An upright between two small drawers, in a low wooden case that stands on a dresser.

- Datum: mid-thickness, front edge, lower edge. y runs to the rear, z up.
- Drawer boxes, 377.5 wide, run on both sides with their centres at x = ±199.
- Floor of the case at z = 0: 6 mm holes at y = 25 and 85, slots at y = 200 and 320, all 13 deep.
- Top at z = 114: it slides on from the front. Underneath it has a dovetailed housing 8 deep, 14 wide at its bottom and 10 at its mouth, open to the rear. The housing's round front end is centred on y = 78.
- Floor and top swell from front to rear. The drawer fronts grow 1.4% in height, with only 1 mm of gap above them.
- Rear panel: 6 thick, from y = 364. Its 25 mm screws come in at z = 22 and 87.
- Load: an open drawer pushes the top up with about 40 N.
- 600 a year.

This upright sets the height of two drawer openings, so it has to grow with the drawer fronts. I make it of maple with the grain from front to rear: it then swells in height as they do, and keeps its length while floor and top slide past. It is 19 thick, which leaves 0.75 beside each drawer box, and 364 x 114.

Along the upper edge runs a dovetail 8 high, 13.8 wide at the tip and 9.8 at the root. It holds the top down against the drawers, and with 0.2 of play and no glue it lets the top move. It begins 71 behind the front edge, so the joint is hidden.

The lower edge has four round 6 mm dowel holes, 19 deep; the floor's slots take up the movement. Dowels leave 6.5 of wood on each side. Two pilots in the rear edge, 2.5 wide and 19.5 deep, take the rear panel's screws and end well short of the last dowel.

The model, in CadQuery:

```python
"""Gallery divider."""

import cadquery as cq

BOARD = 19  # solid pieces over 200 wide are edge-glued panels, drawn as one board
PLY = 6
FIT = 0.2
GALLERY_CSK_L, GALLERY_CSK_PILOT = 25, 2.5
SMALL_DOWEL_D, SMALL_DOWEL_L, SMALL_DOWEL_SHORT = 6, 30, 12  # short: its length in the shallower hole
TAIL_D = 14
SLIDING_SLOPE, SLIDING_TAIL_L, SLIDING_TAIL_Y = 14, 8, (78, 357)  # the gallery's sliding dovetails
OVERHANG = 36
BAY_H = 114
GALLERY_BOTTOM_T = 18
GALLERY_TOP_D = 406
GALLERY_SCREW_Z = (40, 105)
FAST_DOWELS = (25, 85)
FREE_DOWELS = (200, 320)
GALLERY_DOWELS = FAST_DOWELS + FREE_DOWELS
GALLERY_D = GALLERY_TOP_D - OVERHANG
REAR = (0, 1, 0)
DOWN = (0, 0, -1)

# Along an upright's upper edge: unglued, it holds the top down and lets it swell.
first, last = SLIDING_TAIL_Y
tail_d = TAIL_D - FIT
sliding_tail = (
    cq.Workplane(cq.Plane((0, (first + last) / 2, BAY_H + SLIDING_TAIL_L), REAR, DOWN))
    .slot2D(last - first + tail_d, tail_d)
    .extrude(SLIDING_TAIL_L, taper=SLIDING_SLOPE)
)

dowel_holes = (
    cq.Workplane("XY")
    .pushPoints([(0, y) for y in GALLERY_DOWELS])
    .circle(SMALL_DOWEL_D / 2)
    .extrude(SMALL_DOWEL_L - SMALL_DOWEL_SHORT + 1)
)

# Pilot holes for screws that first pass through so much of another piece.
pilots = (
    cq.Workplane("XZ", origin=(0, GALLERY_D - PLY, 0))
    .pushPoints([(0, z - GALLERY_BOTTOM_T) for z in GALLERY_SCREW_Z])
    .circle(GALLERY_CSK_PILOT / 2)
    .extrude(GALLERY_CSK_L - PLY + 0.5)
)

divider = (
    cq.Workplane("XY")
    .box(BOARD, GALLERY_D - PLY, BAY_H, centered=(True, False, False))
    .union(sliding_tail)
    .cut(dowel_holes)
    .cut(pilots)
)

result = divider
```
